This plate closes a sealed outdoor oil tank; core and coils lift out with it. From its centre (x across, y along):

- Tank rim: 504 x 1206 mm, 40 M10 bolts. Seven at each y = ±588, pitch 79; thirteen at each x = ±237, at y = 0 to ±445 by 89, and ±515.
- HV bushings, 23 A: 74 mm holes, x = -133, y = 0, ±230.
- LV bushings, 577 A: 45 mm holes, x = 130, y = ±75, ±225. The currents must not heat the plate.
- Filler pipe, bore 36: (162, -520). Gauge, bore 38: (157, -417). Thermometer pocket, 19 across: (162, 520).
- Tap-changer gland, M24, flat 10.5 toward +y, must not turn: (20, 122).
- Lifting lugs, 3500 N each: (±100, ±428). Core hangers: (±115, ±442).

Fault pressure: 0.32 bar. Yearly: 400.

The cover is a flat plate with many holes, so I laser-cut it from S235, 7.94 mm thick.

Oil pressure sets the thickness. Between bolt rows 474 mm apart, 0.32 bar gives 0.75 x 0.032 x (474 / 7.94)² = 86 MPa. A 4.76 mm plate would reach 238 MPa and yield. When core and coils are lifted out, each lug stands only 15 mm to the side of its hanger, so their weight bends the plate little.

Magnetic steel closed round a single LV conductor would heat up. A slit 7.94 mm wide therefore joins the four LV holes, and stainless bars welded into it make the plate whole again. Steel still runs round all four together, but there the currents cancel. The HV holes need no slit at 23 A.

The gland's hole is 24.5 mm with a flat 10.7 from its centre. That leaves the gland's own flat 0.2 mm of play and keeps it from turning. The bolt holes are 11 mm, 15 mm from the edge.

The model, in CadQuery:

```python
"""Cover."""

import cadquery as cq

CLEAR = {6: 6.6, 8: 9, 10: 11, 12: 13.5, 16: 17.5, 20: 21}
WALL_X, WALL_Y = 217, 568  # outer faces of the walls, from the middle
COVER_X = 252
COVER_Y = 603
COVER_T = 7.94
BOLT_IN, SIDE_PITCH, SIDE_LAST = 20, 89, 515
BOLT_X, BOLT_Y = WALL_X + BOLT_IN, WALL_Y + BOLT_IN
SIDE_BOLTS = [-SIDE_LAST, *(SIDE_PITCH * k for k in range(-5, 6)), SIDE_LAST]
END_BOLTS = [BOLT_X / 3 * k for k in range(-3, 4)]
BOLTS = [(s * BOLT_X, y) for s in (-1, 1) for y in SIDE_BOLTS] + [(x, s * BOLT_Y) for s in (-1, 1) for x in END_BOLTS]
PIPE_AT = (162, -520)
PIPE_D = 42.4
PIPE_WALL = 3.2
LEVEL_AT = (157, -417)
LEVEL_THREAD = 36
POCKET_AT = (162, 520)
POCKET_D = 19
HV_X = -133
HV_PITCH = 230
HV_HOLE = 74
HV_YS = [-HV_PITCH, 0, HV_PITCH]
LV_X, LV_PITCH, LV_HOLE = 130, 150, 45
SLIT_W = 7.94  # joins the holes, so that no ring of magnetic steel closes round one phase
LV_YS = [LV_PITCH * (k - 1.5) for k in range(4)]  # c, b, a, neutral
KNOB_AT = (20, 122)
GLAND_THREAD = 24
GLAND_FLAT = 10.5

cover = (
    cq.Workplane("XY")
    .box(2 * COVER_X, 2 * COVER_Y, COVER_T, centered=(True, True, False))
    .edges("|Z")
    .fillet(2)
)
for places, d in [
    (BOLTS, CLEAR[10]),
    ([(HV_X, y) for y in HV_YS], HV_HOLE),  # DIN 42531 tank hole
    ([(LV_X, y) for y in LV_YS], LV_HOLE),  # DIN 42530 tank hole
    ([PIPE_AT], PIPE_D - 2 * PIPE_WALL),
    ([LEVEL_AT], LEVEL_THREAD + 2),
    ([POCKET_AT], POCKET_D + 0.5),
    ([KNOB_AT], GLAND_THREAD + 0.5),
]:
    cover = cover.faces(">Z").workplane(origin=(0, 0, 0)).pushPoints(places).hole(d)

# a flat keys the tap changer's gland
flat = cq.Workplane("XY", origin=(KNOB_AT[0], KNOB_AT[1] + GLAND_FLAT + 0.2, 0)).box(
    GLAND_THREAD, GLAND_FLAT, COVER_T, centered=(True, False, False)
)
slit = cq.Workplane("XY", origin=(LV_X, 0, 0)).box(
    SLIT_W, LV_YS[-1] - LV_YS[0], COVER_T, centered=(True, True, False)
)

result = cover.union(flat).cut(slit)
```
